The sheet-metal enclosure of a laser machine is lifted off by a crane for transport. Under each side of its roof a rail ties the frame together. y counts from the enclosure's front.

1. At the back the rail meets a 40 mm square leg, whose front face is at y = 1,110.
2. In front, on the left side, a folded panel edge reaches to y = 70; stay clear of it.
3. Two 40 mm square cross bars meet its inner side, with their middles at y = 160 and 965. The lifting eyes sit on these bars.
4. The enclosure weighs 200 kg. With uneven slings, one rail may take 1,000 N at a single bar.
5. Roof and side wall, both 2 mm sheet, are fastened along it.
6. 240 a year, painted white with the enclosure.

The rail meets square tubes on two sides and sheet on two others, so a 40 mm square tube gives every neighbour a flat face. An angle would twist under the bars' load; a closed tube resists it.

It is 1,020 mm long, from the leg's face to y = 90, which leaves 20 mm to the panel's edge. Both ends are sawn square, and it has no holes, so left and right are the same piece.

The wall is 2 mm. If the rear bar lifts while the leg hangs 145 mm behind it, the rail sees 1,000 x 145 = 145,000 N mm, or about 42 MPa, even if the sheets carry nothing. If the front bar lifts alone, the leg hangs 950 mm behind it, and the welded roof and side wall must share the load. S235 welds easily to tube and sheet.

CAD program (CadQuery, mm):

```python
"""Roof rail. z runs along it toward the back; z = 0 is its front end, at y = 90 in the enclosure."""

import cadquery as cq

FRAME_SQ = 40
FRAME_WALL = 2
FRAME_Y = 90
LEG_Y = 1130


def hollow(width, height, wall):
    """Section of rectangular tube, EN 10219."""
    outer = cq.Sketch().rect(width, height).vertices().fillet(2 * wall).reset()
    inner = (
        cq.Sketch()
        .rect(width - 2 * wall, height - 2 * wall)
        .vertices()
        .fillet(wall)
        .reset()
    )
    return outer.face(inner, mode="s")


length = LEG_Y - FRAME_SQ / 2 - FRAME_Y
wall = FRAME_WALL

result = (
    cq.Workplane("XY")
    .placeSketch(hollow(FRAME_SQ, FRAME_SQ, wall))
    .extrude(length)
)
```
